- Closes the upper end of a vertical rack power strip and anchors its supply cord.
- Datum: the housing's end plane, its centreline and its front face.
- Housing: 62 x 44.4 mm, corners 3, front opening 44 wide. Inside width 59, but 47.6 from 3.9 to 9.7 off front and back. Screw ports for 2.9 mm tapping screws at ±26.7, 6.8 and 37.6 deep.
- Cord: 12.5 mm thick, in an M20 x 1.5 gland with 14 mm of thread. Its locknut is 26 across flats and 6 high, and can't be reached once the cap is on.
- Two springs, 6 outside, wire 0.8, at ±16.5 and 6.9 deep. They stand on a panel 17.4 below the datum, which rises up to 3, and push 20 N each at 19.4 long, 27 N each at 16.4.
- That panel's top edge lies 3 below the datum, and from 0.6 to 6 with temperature. No finger may enter there. Its face is 1.8 thick.
- Cord pull 100 N.
- 20,000 a year.

The cord's 100 N and the springs' 40 N both try to lift this cap. All four screws share the cord's pull, but the springs stand in line with the front two, which take nearly all of their push: 25 + 20 = 45 N a front screw, and 25 N a rear one. With the panel risen 3 mm the springs push 27 N each, which makes 52 N a front screw. I mould it in PC-ABS V0 with a 3 mm end wall and solid corners round the screws, whose heads sink 2.5 mm.

The gland passes through a 20.2 mm hole. Its locknut sits in a hexagonal wall 26.3 mm across and 5 mm deep, so the gland is tightened from outside. Two tapered pins of 4 mm keep the springs in place. They are 15 mm long and end 13 mm below the housing's end, so the panel can rise its 3 mm without touching them.

An apron 47 mm wide and 1.8 mm thick reaches 7 mm into the housing, just behind the panel's face. With the gap at its widest, 6 mm, it still laps by 1 mm. A second apron at the back helps to stiffen the cap. Draft of 0.6 to 1 degree lets it all leave the mould.

The part in CadQuery (millimetres):

```python
"""Top cap."""

import math

import cadquery as cq

WIDTH = 62
DEPTH = 44.4
CORNER = 3
SKIN = 1.5
TRACK = 2.4
PORT_X = 26.7
PORT_BLOCK = 5.8
PORT_Y = DEPTH / 2 - SKIN - TRACK - PORT_BLOCK / 2
PORTS = [(sx * PORT_X, DEPTH / 2 + sy * PORT_Y) for sx in (-1, 1) for sy in (-1, 1)]
CAP, CAP_DRAFT = 5, 1
CAP_WALL, CAP_RIM = 3, 2.8
APRON_W, APRON_L = 47, 7  # laps behind the head panel and closes the expansion gap
NUT_TRAP = 26.3
NUT_TRAP_WALL = 1.7
NUT_TRAP_H = 5
CAP_HOLE, CAP_BORE, CAP_SUNK, CAP_BLOCK = 3.4, 6, 2.5, 4.6  # sunk screws
GLAND_HOLE = 20.2  # for a gland M20 x 1.5
TRACK_PLAY = 0.3
FACE = SKIN + TRACK_PLAY
DRAFT = 0.6
ROOT_R = 0.5
TONGUE_T = TRACK - 2 * TRACK_PLAY
SPRING_X = 16.5
SPRING_Y = 6.9
SPRING_PIN_D, SPRING_PIN_L = 4, 15


def flipped(z):
    """A plane at height z that looks along -z and keeps y."""
    return cq.Plane(origin=(0, 0, z), xDir=(-1, 0, 0), normal=(0, 0, -1))


def hexagon(flats):
    """The corners of a hexagon, given across its flats, with a corner on +x."""
    radius = flats / 2 / math.cos(math.radians(30))
    angles = [math.radians(60 * i) for i in range(6)]
    return [(radius * math.cos(a), radius * math.sin(a)) for a in angles]


def cap_shell():
    outline = cq.Sketch().rect(WIDTH, DEPTH).vertices().fillet(CORNER)
    cap = (
        cq.Workplane("XY", origin=(0, DEPTH / 2, 0))
        .placeSketch(outline)
        .extrude(CAP, taper=CAP_DRAFT)
        .faces(">Z")
        .edges()
        .fillet(1)
    )

    # a cross that leaves solid corners for the screws
    x1, x2 = PORT_X - CAP_BLOCK, WIDTH / 2 - CAP_RIM
    y1, y2 = PORT_Y - CAP_BLOCK, DEPTH / 2 - CAP_RIM
    cross = [
        (x2, -y1), (x2, y1), (x1, y1), (x1, y2), (-x1, y2), (-x1, y1),
        (-x2, y1), (-x2, -y1), (-x1, -y1), (-x1, -y2), (x1, -y2), (x1, -y1),
        (x2, -y1),
    ]
    hollow = (
        cq.Workplane("XY", origin=(0, DEPTH / 2, 0))
        .placeSketch(cq.Sketch().polygon(cross).vertices().fillet(2))
        .extrude(CAP - CAP_WALL, taper=CAP_DRAFT)
        .faces(">Z")
        .edges()
        .fillet(0.8)
    )
    return (
        cap.cut(hollow)
        .faces(">Z")
        .workplane(origin=(0, 0, CAP))
        .pushPoints(PORTS)
        .cboreHole(CAP_HOLE, CAP_BORE, CAP_SUNK)
    )


inside = flipped(CAP - CAP_WALL)
cap = cap_shell().faces(">Z").workplane(origin=(0, DEPTH / 2, CAP)).hole(GLAND_HOLE)

# aprons, which also stiffen the cap
aprons = (
    cq.Workplane(inside)
    .center(0, DEPTH / 2)
    .rarray(1, DEPTH - 2 * FACE - TONGUE_T, 1, 2)
    .rect(APRON_W, TONGUE_T)
    .extrude(APRON_L + CAP - CAP_WALL, taper=DRAFT)
    .faces("<Z")
    .edges()
    .chamfer(ROOT_R)
)

nut_wall = (
    cq.Workplane(inside)
    .center(0, DEPTH / 2)
    .polyline(hexagon(NUT_TRAP + 2 * NUT_TRAP_WALL))
    .close()
    .extrude(NUT_TRAP_H, taper=DRAFT)
)

# the trap is widest at its mouth
nut_mouth = NUT_TRAP + 2 * NUT_TRAP_H * math.tan(math.radians(DRAFT))
nut_trap = (
    cq.Workplane("XY", origin=(0, DEPTH / 2, CAP - CAP_WALL - NUT_TRAP_H))
    .polyline(hexagon(nut_mouth))
    .close()
    .extrude(NUT_TRAP_H, taper=DRAFT)
)

spring_pins = (
    cq.Workplane(inside)
    .pushPoints([(-SPRING_X, SPRING_Y), (SPRING_X, SPRING_Y)])
    .circle(SPRING_PIN_D / 2)
    .extrude(SPRING_PIN_L, taper=CAP_DRAFT)
)

result = cap.union(aprons).union(nut_wall).cut(nut_trap).union(spring_pins)
```
